At least 15 m³/h of filtered pool water must be driven straight up by this rotor, at 2,800 rpm and 0.25 N m (0.4 at peak), turning anticlockwise as seen from above. Heights count from the end of its motor shaft, which is 8 across, has a flat 3 from the axis over its last 16 mm, and an M3 thread in its end. The duct narrows from 73 at -19 to 72.3 at +17, where a guard begins at +11; fixed vanes end at -20, no nearer the axis than 28, and a seal housing of 27.6 ends at -23.4, whose seals are to be shielded from grit. The yearly need is 10,000.

High flow against little pressure suits an axial propeller. Four blades with a lead of 45 mm would move 2.1 m/s through 3,300 mm² without slip, or 25 m³/h. The target needs 60% of that, which is to be tested.

The blades are 71 across and clear the duct by about 0.9. They thicken from 1.8 at the tip to 3 at the hub, and run into it with a radius, as the root bends most. Glass-filled PP keeps them stiff in water.

Each blade sweeps 70 degrees. Four of them cover 280, so none overlaps the next and the mould opens straight.

The hub, 33.5 across, is hollow below. Its skirt hangs 3 mm over the seal housing like a bell, with 1.1 mm of room, and keeps grit from the seals. The shaft's flat drives it, and one M3 screw through the top holds it on.

CAD program (CadQuery, mm):

```python
"""Impeller. An axial propeller, whose hub hangs over the shaft seals like a bell and keeps grit from them.
z runs up from the foot of the shaft's seat, 16 below the end of the motor shaft."""

import math
import cadquery as cq

SKIN = 2.5  # the hub's roof over the shaft's end
DRAFT = 0.7
FINE_DRAFT = 0.55
PUMP_Z = 194
PUMP_SHAFT_D = 8
PUMP_SHAFT_L = 44
SEAL_W = 7
SEAL_GAP = 0.3
PUMP_SEAL_Z = 199.7
IMPELLER_Z, IMPELLER_D, BLADES, BLADE_SWEEP, BLADE_LEAD = 222, 71, 4, 70, 45


def lean(height, angle=DRAFT):
    """How far a drafted wall leans over that height."""
    return height * math.tan(math.radians(angle))


def seal_pair(start):
    """Where the two seals of a shaft begin; the room between their lips is packed with grease."""
    return [start, start + SEAL_W + SEAL_GAP]


PUMP_NOSE_Z = seal_pair(PUMP_SEAL_Z)[-1] + SEAL_W + 0.6
HUB_D, HUB_H, HUB_SKIRT = 33.5, PUMP_Z + PUMP_SHAFT_L - IMPELLER_Z, IMPELLER_Z - PUMP_NOSE_Z + 3


def blade_height(angle):
    """Height of a blade's middle over the foot of the shaft's seat: a left-hand screw, which lifts the water as it turns anticlockwise."""
    return 3 + (BLADE_SWEEP - angle) * BLADE_LEAD / 360


def blade_section(angle):
    """The blade's outline in the half plane through z at that angle."""
    r0, r1, flare = HUB_D / 2 - 0.2, IMPELLER_D / 2, 1.3
    upper = [(r1, 0.9), (r0 + flare, 1.45), (r0, 1.5), (r0, 1.5 + flare), (r0 - 0.8, 1.5 + flare)]
    shape = [*upper, *((r, -h) for r, h in upper[::-1])]
    pts = [(r, blade_height(angle) + h) for r, h in shape]
    a = math.radians(angle)
    plane = cq.Plane(origin=(0, 0, 0), xDir=(math.cos(a), math.sin(a), 0), normal=(math.sin(a), -math.cos(a), 0))
    return (
        cq.Workplane(plane)
        .moveTo(*pts[0])
        .lineTo(*pts[1])
        .bezier(pts[2:4], includeCurrent=True)
        .lineTo(*pts[4])
        .lineTo(*pts[5])
        .lineTo(*pts[6])
        .bezier(pts[7:9], includeCurrent=True)
        .lineTo(*pts[9])
        .close()
        .val()
    )


def blade():
    """It thickens toward the hub, and runs into it with a radius."""
    sections = [blade_section(BLADE_SWEEP * k / 7) for k in range(8)]
    return cq.Workplane(obj=cq.Solid.makeLoft(sections))


def shaft_section(radius, z):
    """The round of the shaft with its flat, 1 deep."""
    flat = radius - 1
    half = math.sqrt(radius**2 - flat**2)
    return (
        cq.Workplane("XY", origin=(0, 0, z))
        .moveTo(flat, half)
        .threePointArc((-radius, 0), (flat, -half))
        .close()
        .val()
    )


r = PUMP_SHAFT_D / 2 + 0.04
waist, top = blade_height(BLADE_SWEEP / 2), HUB_H + SKIN
bell_r = HUB_D / 2 - lean(waist + HUB_SKIRT, 1)
body = (
    cq.Workplane("XZ")
    .polyline([
        (0, 0), (r + 2.6, 0), (r + 2.8, HUB_H), (bell_r - 1.9, HUB_H), (bell_r - 1.5, -HUB_SKIRT), (bell_r, -HUB_SKIRT),
        (HUB_D / 2, waist), (HUB_D / 2 - lean(top - waist), top - 1), (HUB_D / 2 - 1.2, top), (0, top),
    ])
    .close()
    .revolve(360, (0, 0, 0), (0, 1, 0))
)
body = (
    body.edges("%CIRCLE")
    .filter(lambda e: abs(e.Center().z - HUB_H) < 0.01)
    .fillet(SKIN / 2)
)

one_blade = blade()
for k in range(BLADES):
    body = body.union(one_blade.rotate((0, 0, 0), (0, 0, 1), k * 360 / BLADES))

# for the shaft with its flat
seat = cq.Solid.makeLoft([shaft_section(r, HUB_H), shaft_section(r + lean(HUB_H, FINE_DRAFT), 0)])
body = body.cut(cq.Workplane(obj=seat))
body = body.cut(cq.Workplane("XY").circle(1.7).extrude(top + 1))

result = body
```
